At the rear of a contest robot, this part carries the battery in its case, the main switch and a relay. Positions are x from the centre line and y rearward from the frame's front face.

- Rests on two side rails, 20 mm wide, centred at x ±140, with M5 slots along their tops. A cross rail of the same width joins them at y 510, level with their tops.
- A 20 mm square post rises at (140, 510).
- The frame's rear face is at y 520.
- Battery case: floor 150 x 72 mm with its front left corner at (−127, 429), M3 screws at (−17, 485) and (11, 485).
- The pack, 88 mm long in x, is centred at (−77, 465). A strap 20 mm wide goes over it and round under this part.
- Main switch with a 16 mm thread at (68, 442), pressed with up to 20 N.
- Relay tab, M3, at (106, 483).
- One thin wire, 2 mm thick, comes up from the main switch near (78, 484).
- Total weight carried: 0.5 kg. Quantity: one a year.

The load is light and the part is mostly holes in a flat sheet, so it is routed from 4 mm plywood. It runs the full 300 mm across both rails and from y 420 to 520, with two M5 holes over each side rail.

The stiffness case is the thumb on the switch. Without the help of the cross rail, a strip 100 x 4 mm spanning 280 mm gives way about 1.4 mm under 20 N at that point, which is acceptable for a push switch.

The rear right corner is notched 22 mm each way, which leaves 2 mm round the post. The notch's inside corner keeps the cutter's 2 mm radius, and the gap absorbs it.

Two slots of 5 x 24 mm lie right at the ends of the pack, so the strap pulls straight down and cannot slide sideways. The switch has a 16.5 mm hole, and an 8 mm hole passes the wire.

CAD program (FreeCAD, mm):

```python
"""Shelf."""

import FreeCAD as App
import Part
from FreeCAD import Vector

SECTION = 20
WIDTH = 300
LENGTH = 520
HALF = SECTION / 2
RAIL_X = WIDTH / 2 - HALF
OUTER_X = WIDTH / 2
CLEAR_3 = 3.4
CLEAR_5 = 5.5
PLY = 4
ROUTER_R = 2
SHELF_Y, SHELF_SCREWS_Y = 420, (440, 480)
CASE_AT, CASE_SIZE, CASE_T, DIVIDER_AT, CASE_SCREWS = (-127, 429), (150, 72, 50), 2, 98, [(110, 56), (138, 56)]
BELT_WIDTH = 20
PACK_SIZE = (88, 66, 32)
PACK_AT = (CASE_AT[0] + (CASE_T + DIVIDER_AT) / 2, CASE_AT[1] + CASE_SIZE[1] / 2)
PANEL_D = 16
MAIN_SWITCH_AT = (68, 442)
RELAY_AT = (106, 462)
RELAY_TAB = 21


def spread(centre, points):
    return [(centre[0] + x, centre[1] + y) for x, y in points]


def sized(d, points):
    return [(x, y, d) for x, y in points]


def upright_edges(shape):
    return [e for e in shape.Edges if e.BoundBox.ZLength > PLY / 2]


def panel(outline, holes=(), inside=(), windows=()):
    """Routed plywood: inside corners keep a radius."""
    points = [Vector(x, y, 0) for x, y in outline]
    face = Part.Face(Part.makePolygon(points + points[:1]))
    part = face.extrude(Vector(0, 0, PLY))
    if inside:
        corners = [points[k] + Vector(0, 0, PLY / 2) for k in inside]
        edges = [e for e in upright_edges(part)
                 if any(e.CenterOfMass.distanceToPoint(c) < 0.01 for c in corners)]
        part = part.makeFillet(ROUTER_R, edges)

    cutters = [Part.makeCylinder(d / 2, PLY, Vector(x, y, 0)) for x, y, d in holes]
    for x, y, w, h in windows:
        window = Part.makeBox(w, h, PLY, Vector(x - w / 2, y - h / 2, 0))
        cutters.append(window.makeFillet(min(8, 0.4 * w), upright_edges(window)))
    return part.cut(cutters)


SHELF_LEAD_HOLE, RELAY_SCREW = (78, 484), (RELAY_AT[0], RELAY_AT[1] + RELAY_TAB)


def belt_slots(centre, width):
    """Where the battery's strap passes, at both ends of the pack."""
    return [(centre[0] + s * (PACK_SIZE[0] + width) / 2, centre[1], width, BELT_WIDTH + 4) for s in (-1, 1)]


notch = SECTION + 2
outline = [(-OUTER_X, SHELF_Y), (OUTER_X, SHELF_Y), (OUTER_X, LENGTH - notch), (OUTER_X - notch, LENGTH - notch), (OUTER_X - notch, LENGTH), (-OUTER_X, LENGTH)]
holes = [(s * RAIL_X, y, CLEAR_5) for s in (-1, 1) for y in SHELF_SCREWS_Y] + sized(CLEAR_3, [*spread(CASE_AT, CASE_SCREWS), RELAY_SCREW])

result = panel(outline, holes + [(*MAIN_SWITCH_AT, PANEL_D + 0.5), (*SHELF_LEAD_HOLE, 8)], inside=(3,), windows=belt_slots(PACK_AT, 5))
Part.show(result)
```
